- The lower half of a long gas burner, 2.3 kW, under the middle of a griddle. Gas and air enter it from below and leave through ports in a cap on top.
- Datum: the centre of its underside, which stands on an upright holder 16 mm in diameter.
- A brass mixer passes through the middle: its spigot is 9.9 mm, and its 14 mm head sits inside.
- The cap has a flat flange, 0.5 mm thick, 184.6 x 108.6 mm with 5.3 mm corner radii. The bend up to its wall begins 2.2 mm in from the flange's edge.
- The mixture may leave only through the ports, so the joint with the cap must stay closed with the cap at 350 °C.
- Room: 188 mm long, because the burner is lowered past the wire of a spark electrode, which ends 94 mm from the middle, and 120 mm wide; the cooktop is 12 mm below the datum.
- Food and salt water spill on it.
- 60,000 a year.

Heat and spills call for stainless; 430 draws well and costs less than the nickel grades. The sheet is 0.5 mm, dished, trimmed and pierced.

The mixture comes up in the middle and has to spread to a rectangle. A round dish, 97 mm across and 6.5 mm deep, makes room for it round the mixer's head. A round dish is also simpler to draw than a long one, and the flat rim round it carries the cap. The dish's middle is flat for about 24 mm, so the pan sits square on the 16 mm holder. Its 10 mm hole takes the mixer, which is brazed in.

Screws or spot welds would leave gaps along the 580 mm edge. Instead the pan's rim, 186 x 110 mm outside, is rolled over the cap's flange all the way round. The roll reaches 2.2 mm inward, covers 1.5 mm of flange and stops 0.7 mm short of the bend to the cap's wall.

The model, in FreeCAD:

```python
"""Long pan."""

import math

import FreeCAD as App
import Part
from FreeCAD import Vector

BURNER_T = 0.5
BURNER_RIM = 3.5
LONG_W = 186
LONG_D = 110
LONG_R = 6
LONG_PAN_H = 6.5
HEM, HEM_R = 2.2, 0.7  # a pan's rim is rolled over its cap's flange
MIXER_D = 10

DISH_FLOOR_R = 12
DISH_BEND_R = 2


def is_upright(edge):
    return abs(edge.Vertexes[0].Z - edge.Vertexes[-1].Z) > 0.01


def rounded_block(inset, z, h):
    """A block with the pan's rounded outline, drawn in by inset."""
    w, d = LONG_W - 2 * inset, LONG_D - 2 * inset
    block = Part.makeBox(w, d, h, Vector(-w / 2, -d / 2, z))
    return block.makeFillet(LONG_R - inset, [e for e in block.Edges if is_upright(e)])


def round_rims(block, r):
    """The block with its top and bottom outlines rounded."""
    return block.makeFillet(r, [e for e in block.Edges if not is_upright(e)])


dish = LONG_D / 2 - BURNER_RIM - 3

# flat sheet with its rolled rim
outside = round_rims(rounded_block(0, LONG_PAN_H, 3 * BURNER_T), HEM_R)
roll = round_rims(
    rounded_block(BURNER_T, LONG_PAN_H + BURNER_T, BURNER_T), HEM_R - BURNER_T
)
mouth = rounded_block(HEM, LONG_PAN_H + BURNER_T, 2 * BURNER_T)
opening = Part.makeCylinder(dish + 2, 4, Vector(0, 0, LONG_PAN_H - 1))
tub = outside.cut(roll).cut(mouth).cut(opening)

# round dish, with the mixer's hole in its floor
slope = math.atan2(LONG_PAN_H, dish - DISH_FLOOR_R)
setback = DISH_BEND_R * math.tan(slope / 2)
x1, z1 = DISH_FLOOR_R - setback, DISH_BEND_R  # middle of the lower bend
x2, z2 = dish + setback, LONG_PAN_H - DISH_BEND_R  # middle of the upper bend
r_in, r_out = DISH_BEND_R - BURNER_T, DISH_BEND_R + BURNER_T


def lower_bend(r):
    """Start, middle and end of the lower bend, from the floor to the slope."""
    return [
        Vector(x1 + r * math.sin(a), 0, z1 - r * math.cos(a))
        for a in (0, slope / 2, slope)
    ]


def upper_bend(r):
    """Start, middle and end of the upper bend, from the slope to the rim."""
    return [
        Vector(x2 - r * math.sin(a), 0, z2 + r * math.cos(a))
        for a in (slope, slope / 2, 0)
    ]


low_under, low_top = lower_bend(DISH_BEND_R), lower_bend(r_in)
up_under, up_top = upper_bend(DISH_BEND_R), upper_bend(r_out)
hole_under = Vector(MIXER_D / 2, 0, 0)
hole_top = Vector(MIXER_D / 2, 0, BURNER_T)
rim_under = Vector(dish + 2, 0, LONG_PAN_H)
rim_top = Vector(dish + 2, 0, LONG_PAN_H + BURNER_T)

section = [
    Part.LineSegment(hole_under, low_under[0]),
    Part.Arc(*low_under),
    Part.LineSegment(low_under[2], up_under[0]),
    Part.Arc(*up_under),
    Part.LineSegment(up_under[2], rim_under),
    Part.LineSegment(rim_under, rim_top),
    Part.LineSegment(rim_top, up_top[2]),
    Part.Arc(*reversed(up_top)),
    Part.LineSegment(up_top[0], low_top[2]),
    Part.Arc(*reversed(low_top)),
    Part.LineSegment(low_top[0], hole_top),
    Part.LineSegment(hole_top, hole_under),
]
bowl = Part.Face(Part.Wire([g.toShape() for g in section])).revolve(
    Vector(0, 0, 0), Vector(0, 0, 1), 360
)

result = tub.fuse(bowl).removeSplitter()
Part.show(result)
```
